When staff slide the filter chamber into our coffee brewer, something has to halt it exactly under the water spray. That is this part; one per brewer, 2,000 a year.

The chamber's round rim has a radius of 91.5 mm. In the right position its rearmost point is 91.5 mm behind the spray's axis. The rim runs between 2.8 and 5.8 mm below the underside of the head's sheet floor, which is flat there and is the only thing to fix to. Behind the rim 33 mm is free, up to the column.

Allow for a push of 50 N towards the rear. Coffee splashes reach the area, and a cloth passes over it daily.

An angle bracket under the floor is all this takes. I bend it from 1.2 mm 304 sheet, the simplest piece that resists coffee and can be spot welded to the floor.

Its upright flange has its front face 91.5 mm behind the spray's axis, so the rim touches it in the home position. It hangs 8.2 mm below the floor. That covers the full thickness of the rim and 2.4 mm more, so the rim can't slip under it.

The part is 30 mm wide, and 15 mm deep along the floor for the welds. A push of 50 N at the middle of the rim acts 4.3 mm below the floor: 215 N·mm on a section modulus of 7.2 mm³, or 30 MPa.

Square lower corners on the flange, or burrs on its sheet edges, could cut a hand behind the cloth. So those two corners have a radius of 3 mm, and I have all edges deburred before the bracket is welded on. The rim touches the flange only at its middle, which the rounding leaves whole.

The part in FreeCAD (millimetres):

```python
"""Chamber stop. The origin lies on the floor's underside, 91.5 mm behind the spray's axis; +Y points to the rear, +Z up.
Deburr all edges before welding."""

import math

import FreeCAD as App
import Part
from FreeCAD import Vector

T = 1.2
LIP = 15
RAIL_H = 7
STOP_W = 30
CORNER_R = 3  # a hand with a cloth passes the flange's lower corners

x = -STOP_W / 2
bottom = -RAIL_H - T
bend = Vector(x, 2 * T, -2 * T)
diagonal = Vector(0, -math.sqrt(0.5), math.sqrt(0.5))

outer_bend = Part.Arc(Vector(x, 0, -2 * T), bend + diagonal * (2 * T), Vector(x, 2 * T, 0))
inner_bend = Part.Arc(Vector(x, 2 * T, -T), bend + diagonal * T, Vector(x, T, -2 * T))

profile = Part.Wire([
    Part.LineSegment(Vector(x, 0, bottom), Vector(x, 0, -2 * T)).toShape(),
    outer_bend.toShape(),
    Part.LineSegment(Vector(x, 2 * T, 0), Vector(x, LIP, 0)).toShape(),
    Part.LineSegment(Vector(x, LIP, 0), Vector(x, LIP, -T)).toShape(),
    Part.LineSegment(Vector(x, LIP, -T), Vector(x, 2 * T, -T)).toShape(),
    inner_bend.toShape(),
    Part.LineSegment(Vector(x, T, -2 * T), Vector(x, T, bottom)).toShape(),
    Part.LineSegment(Vector(x, T, bottom), Vector(x, 0, bottom)).toShape(),
])
stop = Part.Face(profile).extrude(Vector(STOP_W, 0, 0))

corners = [
    e for e in stop.Edges
    if abs(e.CenterOfMass.x) > STOP_W / 2 - 0.01 and e.CenterOfMass.z < bottom + 0.01
]
stop = stop.makeFillet(CORNER_R, corners)

result = stop
Part.show(result)
```
